This ring seals the lid of a steam chamber, 386 mm in bore, against saturated steam at 134 °C and 0.22 MPa.

Datum: chamber axis and the underside of the lid's ring. The groove in the lid runs from radius 199 to 206 mm and is 10 mm deep. Its inner wall is straight; its outer wall leans out to 206.8 at the bottom. Inside the groove the lid is cut back 3.5 mm, so steam gets there.

Below lies a polished flat rim, from radius 193.5 to 204. Shut, it is 1 mm from the datum face, and the lid may rise a few tenths more as pressure builds. The lid comes straight down, and one person closes it by hand. A spigot on the lid fills the space inside radius 192.2.

The ring must stay in when the lid hangs open, yet come out by hand for cleaning. 600 a year, plus spares.

The gap grows as the steam rises, so the seal must get tighter with pressure. I press the ring in silicone, which stands steam at 134 °C, and give it two contacts.

A heel stands 2.4 mm below the lid's face. In the 1 mm gap it is squeezed 1.4 mm, about 11 % of the section, and seals before there is pressure. A thin lip reaches inward to radius 196 and 4 mm down. It folds up on the rim, and steam in the 3.5 mm space above presses it down, so a few tenths of extra gap don't matter. Its tip lands 2.5 mm inside the rim's edge.

The foot is 0.3 mm oversize on each side of the groove, and its outer flank follows the dovetail, so the ring hangs in place but can be pulled out. Rubber doesn't compress, so a hollow 5 mm deep in the foot makes room for the squeeze and keeps the closing force low.

The part in OpenSCAD (millimetres):

```openscad
// Lid seal.

$fn = 360;

RIM_R = 205;
GROOVE = [199, 206, 10];
DOVETAIL = 0.8;
SEAL_FIT = 0.3;
LIP = 4;
LIP_R = 196;
HEEL = 2.4;
SEAL_HOLLOW = [201, 204.8, 5];  // radii, depth: room for the squeezed rubber
SEAL = [
    [GROOVE[0] - SEAL_FIT, GROOVE[2]],
    [GROOVE[0] - SEAL_FIT, 0.2],
    [LIP_R, 1.2 - LIP],
    [LIP_R, -LIP],
    [LIP_R + 1, -LIP],
    [GROOVE[0] + 0.8, -HEEL],
    [RIM_R - 2.5, -HEEL],
    [GROOVE[1] + SEAL_FIT, 1],
    [GROOVE[1] + DOVETAIL + SEAL_FIT, GROOVE[2]],
    [SEAL_HOLLOW[1], GROOVE[2]],
    [SEAL_HOLLOW[1] - 0.6, GROOVE[2] - SEAL_HOLLOW[2]],
    [SEAL_HOLLOW[0] + 0.6, GROOVE[2] - SEAL_HOLLOW[2]],
    [SEAL_HOLLOW[0], GROOVE[2]]
];

module seal() {
    rotate_extrude()
        polygon(SEAL);
}

seal();
```
